Inside an oil-filled camera drive, a small motor turns the input of a strain wave reducer. Please design the shaft between them. Measure from the face of the encoder board, which looks at the shaft's end.

- Encoder magnet, 6 mm across and 3 thick: its face at 2.5 mm, on the axis.
- Motor rotor, bore 8 mm: from 6 to 18.5 mm.
- Two ball bearings, bore 8 mm: from 20 to 30 mm. They are already in their housing when the shaft goes in from the board's side.
- Reducer input, bore 8 mm with a flat 3.4 mm from the axis: from 32.5 to 39 mm.

The motor gives 0.2 N·m, and 0.35 at stall, at up to 400 rpm. The magnet's field must reach the encoder undisturbed. Two per vehicle make 24 a year.

The encoder rules out ordinary steel: a magnetic shaft would draw the magnet's field away. 316 is nearly non-magnetic, and turns well enough for a piece 36 mm long.

At the board's end a 10 mm collar holds the magnet in a pocket 6.1 mm wide and 3 deep, where it is glued. The collar's back is also the stop for the rotor.

The shaft enters bearings that are already in place, so its seats grow toward the collar: 7.97 mm for the reducer's input, 8.008 for the bearings and 8.01 for the rotor. The end slides through the bearings freely, and only the proper seats press.

The rotor's seat is only 0.01 mm larger than its bore. A seat of 8.04 mm would squeeze the shaft with about 400 MPa, and 316 yields at about 200. At 8.01 mm it is about 100 MPa, which still grips well beyond 0.35 N·m. Retaining compound on it holds the rotor even if its bore is a little wide.

A milled flat, 3.4 mm from the axis and 6 mm long, drives the reducer. At 0.35 N·m it bears at about 20 MPa on average. The end has a 0.4 mm chamfer to find the bores.

The part in CadQuery (millimetres):

```python
"""Rotor shaft."""

import cadquery as cq

spline_z = 51.5
spline_to = 58

rotor_flat, rotor_end = 3.4, spline_to - 0.5


def make_rotor_shaft():
    """The encoder's magnet is glued into one end, and a flat at the other drives the wave generator. The encoder board's face is at z = 19"""
    # Half the section, from corners (diameter, z)
    corners = [
        (0, 24.5),
        (6.1, 24.5),
        (6.1, 21.5),
        (10, 21.5),
        (10, 25),
        (8.01, 25),
        (8.01, 38.5),
        (8.008, 39),
        (8.008, spline_z - 1),
        (7.97, spline_z - 0.5),
        (7.97, rotor_end),
        (0, rotor_end),
    ]
    shaft = (
        cq.Workplane("XZ")
        .polyline([(d / 2, z) for d, z in corners])
        .close()
        .revolve(360, (0, 0, 0), (0, 1, 0))
        .faces(">Z")
        .edges()
        .chamfer(0.4)
    )
    flat = (
        cq.Workplane("XY")
        .box(2, 8, 8, centered=(False, True, False))
        .translate((rotor_flat, 0, spline_z))
    )
    return shaft.cut(flat)


result = make_rotor_shaft()
```
